A camera grips this piece to hold a 250 g manual lens, and it may see a 2 N·m twist. Measured from the face that meets the camera, the bayonet calls for a 40.6 mm boss and three lugs 43.4 mm across, from 3.2 to 4.6 mm behind the face, at -20 to 29°, 100 to 140° and 220 to 260°; the camera's lug must stop at about 20°, under the first, and the lock pin needs a pocket 2.1 mm wide, 3.2 mm long radially and 1.3 mm deep at radius 24.8 mm, 120°. On the lens side, 2.8 mm ahead of the face, sits a 56.5 mm body with a 43 mm bore and M2 threads on a 47 mm circle at 66°, 180° and 300°, four screw heads in that bore stand 0.21 mm out of the body toward the camera, within a 38 mm circle, a light shield with a 34 x 0.5 mm thread screws in from behind, and 20,000 are made a year for dry outdoor use.

The piece is turned from 6061-T6 tube, its lugs are milled, and it is drilled, tumbled and clear anodised. Aluminium keeps it near 15 g.

The flange is 2.8 mm thick and 56.5 mm across, flush with the body. A 42.92 mm spigot, 0.8 mm high, centres it there, and three countersunk holes keep the screw heads below the camera face. Their uneven angles let it fit one way only.

Each lug has a 45° lead-in, so that it slides under the camera's spring, and 0.8 mm root radii. A tapped M1.6 hole at 24.5°, under the long lug, takes a screw whose 3 mm head ends the twist. If the lock pin takes the whole 2 N·m, the pocket's side carries 2 / 0.0248 = 81 N, about 57 MPa on its flat part.

The shield's thread runs from 0.2 to 2.4 mm ahead of the face; behind it the bore opens to 36.4 mm.

CAD program (CadQuery, mm):

```python
"""Mount."""

from math import cos, hypot, radians, sin, tan
import cadquery as cq

PLAY = 0.08
NIP = 0.2
BODY_D, FLANGE_T = 56.5, 2.8
BOSS_D, BOSS_L, BOSS_BORE, BAFFLE_THREAD, BAFFLE_THREAD_Z = 40.6, 4.6, 36.4, 34, 0.2
LUGS, LUG_D, LUG_GAP, LUG_ARC, LONG_LUG, LUG_ROOT = 3, 43.4, 3.2, 40, 9, 0.8  # one lug is longer, so that the lens enters one way only
LUG_T = BOSS_L - LUG_GAP
LEAD_IN_D, LEAD_IN_AT, LEAD_IN_Z = 6, 2, 0.1  # a 45 degree cone ahead of each lug eases it under the camera's spring
TURN_STOP_AT = 24.5
LOCK_R, LOCK_W, LOCK_L, LOCK_DEPTH, LOCK_AT, MOUNT_DOT_R = 24.8, 2.1, 3.2, 1.3, 120, 26
SPIGOT_D, SPIGOT_H, SPIGOT_BORE, SCREW_ROOM = 43, 0.8, 40, 0.4
MOUNT_PCD = 47
MOUNT_HOLE = 2.2
MOUNT_SINK_D = 4.7
MOUNT_SCREWS = (66, 180, 300)  # uneven: the mount fits the barrel one way only
DOT_D = 2
DOT_DEPTH = 0.05
POINT = tan(radians(31))  # depth over radius of a 118 degree drill point


def polar(r, angle):
    return r * cos(radians(angle)), r * sin(radians(angle))


def section(*corners):
    """A half section to revolve, from corners (diameter, z) or (diameter, z, chamfer)."""
    points = [cq.Vector(d / 2, z) for d, z, *_ in corners]
    outline = []
    for i, (point, corner) in enumerate(zip(points, corners)):
        sides = points[i - 1], points[(i + 1) % len(points)]
        outline += [point + (side - point).normalized() * corner[2] for side in sides] if corner[2:] else [point]
    return cq.Workplane("XZ").polyline(outline).close()


LUG_ENDS = [(360 * k / LUGS - LUG_ARC / 2, 360 * k / LUGS + LUG_ARC / 2 + LONG_LUG * (k == 0)) for k in range(LUGS)]  # leading, trailing
LEAD_IN_R = (BOSS_D + LEAD_IN_D + PLAY) / 2

spigot_d, top, step = SPIGOT_D - PLAY, FLANGE_T + SPIGOT_H, FLANGE_T - SCREW_ROOM
mount = section(
    (BOSS_BORE, -BOSS_L, NIP), (BOSS_D, -BOSS_L), (BOSS_D, 0), (BODY_D, 0, NIP), (BODY_D, FLANGE_T, NIP),
    (spigot_d, FLANGE_T), (spigot_d, top, NIP), (SPIGOT_BORE, top), (SPIGOT_BORE, step), (BAFFLE_THREAD, step),
    (BAFFLE_THREAD, BAFFLE_THREAD_Z), (BOSS_BORE, BAFFLE_THREAD_Z),
).revolve(360, (0, 0, 0), (0, 1, 0))

lugs = cq.Workplane("XY", origin=(0, 0, -LUG_GAP)).circle(BOSS_D / 2).extrude(-LUG_T)
for start, end in LUG_ENDS:
    lugs = (
        lugs.moveTo(0, 0)
        .lineTo(*polar(LUG_D / 2, start))
        .threePointArc(polar(LUG_D / 2, (start + end) / 2), polar(LUG_D / 2, end))
        .close()
        .extrude(-LUG_T)
    )
lugs = (
    lugs.edges("|Z")
    .filter(lambda e: abs(hypot(e.Center().x, e.Center().y) - BOSS_D / 2) < 0.01)
    .fillet(LUG_ROOT)
    .faces("<Z")
    .workplane(origin=(0, 0, 0))
    .hole(BOSS_BORE + 2)
)
mount = mount.union(lugs)

lead_in = cq.Solid.makeCone(
    LEAD_IN_D / 2 - LUG_T, LEAD_IN_D / 2, LUG_T, cq.Vector(0, 0, LEAD_IN_Z - LUG_GAP - LUG_T)
)
mount = mount.cut(
    cq.Workplane("XY")
    .polarArray(LEAD_IN_R, -LUG_ARC / 2 - LEAD_IN_AT, 360, LUGS)
    .eachpoint(lambda loc: lead_in.moved(loc))
)

# M1.6
turn_stop = (
    cq.Workplane("YZ", origin=(BOSS_D / 2, 0, -LUG_GAP / 2))
    .circle(0.8)
    .extrude(-3)
    .rotate((0, 0, 0), (0, 0, 1), TURN_STOP_AT)
)
mount = mount.cut(turn_stop)

# recess for the camera's lock pin
lock = (
    cq.Workplane("XY")
    .moveTo(LOCK_R, 0)
    .slot2D(LOCK_L, LOCK_W)
    .extrude(LOCK_DEPTH)
    .rotate((0, 0, 0), (0, 0, 1), LOCK_AT)
)
mount = mount.cut(lock)

# mounting dot
dot = (
    section((0, 0), (DOT_D, 0), (DOT_D, DOT_DEPTH), (0, DOT_DEPTH + DOT_D / 2 * POINT))
    .revolve(360, (0, 0, 0), (0, 1, 0))
    .translate((MOUNT_DOT_R, 0, 0))
)
mount = mount.cut(dot)

# screws enter from below, where angles run the other way
mount = (
    mount.copyWorkplane(cq.Workplane("XY").workplane(invert=True))
    .pushPoints([polar(MOUNT_PCD / 2, -a) for a in MOUNT_SCREWS])
    .cskHole(MOUNT_HOLE, MOUNT_SINK_D, 90, FLANGE_T + SPIGOT_H)
)

result = mount
```
